- Holds down the front of a robot's battery cover; undone by fingers at every battery change, or with a tool if it sticks.
- Datum: the outer face of the cover's lug, on the screw's axis.
- Lug: 2.6 mm thick with a 4.5 mm hole.
- Below it: an M4 insert 6 mm long, flush with the deck, in a blind hole 7.5 mm deep.
- Round the screw's rear half: a recess 18 mm across at the lug, opening to 23 mm at 6 mm above it. Ahead of the screw's axis nothing of the cover stands above the lug.
- A lidar's scan plane passes 7.8 mm above the lug and must stay clear.
- Pull: about 10 N from the cover's gasket.
- Rain, grit and road salt; 150 a year.

Ten newtons is little for M4, so the hand and the weather decide. Stainless 303 turns well, but its sulphur makes it pit in road salt, and passivating doesn't cure that. The screw must be made of 316, which turns more slowly but needs no coating; it is tumbled and passivated.

The head is 12.5 mm across, which leaves 2.7 mm at its sides at the lug and about 5 mm at the top of the recess. That is too narrow for fingertips, so they grip the head from the open front. Its height of 6.5 mm stays 1.3 mm under the scan. A crossed slot, 7 long, 1.5 wide and 1 deep, takes a blade when the thread is stuck.

The head's side has a straight knurl of 0.8 mm pitch, 12.5 mm across its crests and 0.35 deep. A smooth side is not good enough for fingers in rain and grit: undoing the screw takes about 0.8 of the torque that tightened it, and fingers whose friction is halved by wet dirt give only 0.5. Fingers turn a head with no more than about the force they pinch it with, so undoing takes up to 0.8 of the pinch. On the knurl's flanks, which stand at 45 degrees, wet skin with a friction of 0.25 slips only at (1 + 0.25) / (1 - 0.25) = 1.67 times the force that presses it there. With half the pinch on the flanks and half on the crests, wet fingers give (1.67 + 0.25) / 2 = 0.96 of it, which is enough.

The shank is 8.6 mm long: 2.6 through the lug and 6 into the insert, so nearly the whole insert is used and 1.5 mm remains to the hole's floor. Under the head a relief of 3 mm diameter and 1.6 mm width lets the thread run out, so the head seats flat.

The model, in CadQuery:

```python
"""Thumb screw."""

import cadquery as cq

KNOB_D = 12.5
KNOB_H = 6.5
LUG_T = 2.6


def knurl(d, count, depth, height):
    """The grooves of a straight knurl, of 90 degrees, in a head of diameter d."""
    root, edge = d / 2 - depth, d / 2 + 0.03
    vee = (
        cq.Workplane("XY")
        .polyline([(root, 0), (edge, root - edge), (edge, edge - root)])
        .close()
        .extrude(height)
        .val()
    )
    return cq.Workplane("XY").polarArray(0, 0, 360, count).eachpoint(lambda loc: vee.moved(loc))


THUMB_THREAD, THUMB_RELIEF, THUMB_TOP, THUMB_CROSS = LUG_T + 6, (3, 1.6), 0.8, (7, 1.5, 1)
THUMB_SHANK = [
    (1.5, -THUMB_THREAD),
    (2, 0.5 - THUMB_THREAD),
    (2, -THUMB_RELIEF[1]),
    (THUMB_RELIEF[0] / 2, -THUMB_RELIEF[1]),
    (THUMB_RELIEF[0] / 2, 0),
    (KNOB_D / 2 - 0.5, 0),
    (KNOB_D / 2, 0.5),
]
THUMB_KNURL = (49, 0.35)  # number of grooves, for a pitch of 0.8, and their depth; they run out in the head's chamfers

body = (
    cq.Workplane("XZ")
    .polyline([
        (0, -THUMB_THREAD),
        *THUMB_SHANK,
        (KNOB_D / 2, KNOB_H - THUMB_TOP),
        (KNOB_D / 2 - THUMB_TOP, KNOB_H),
        (0, KNOB_H),
    ])
    .close()
    .revolve(360, (0, 0, 0), (0, 1, 0))
)

slot = (
    cq.Workplane("XY", origin=(0, 0, KNOB_H))
    .slot2D(THUMB_CROSS[0], THUMB_CROSS[1])
    .extrude(-THUMB_CROSS[2])
)

result = (
    body.cut(knurl(KNOB_D, *THUMB_KNURL, KNOB_H))
    .cut(slot)
    .cut(slot.rotate((0, 0, 0), (0, 0, 1), 90))
)
```
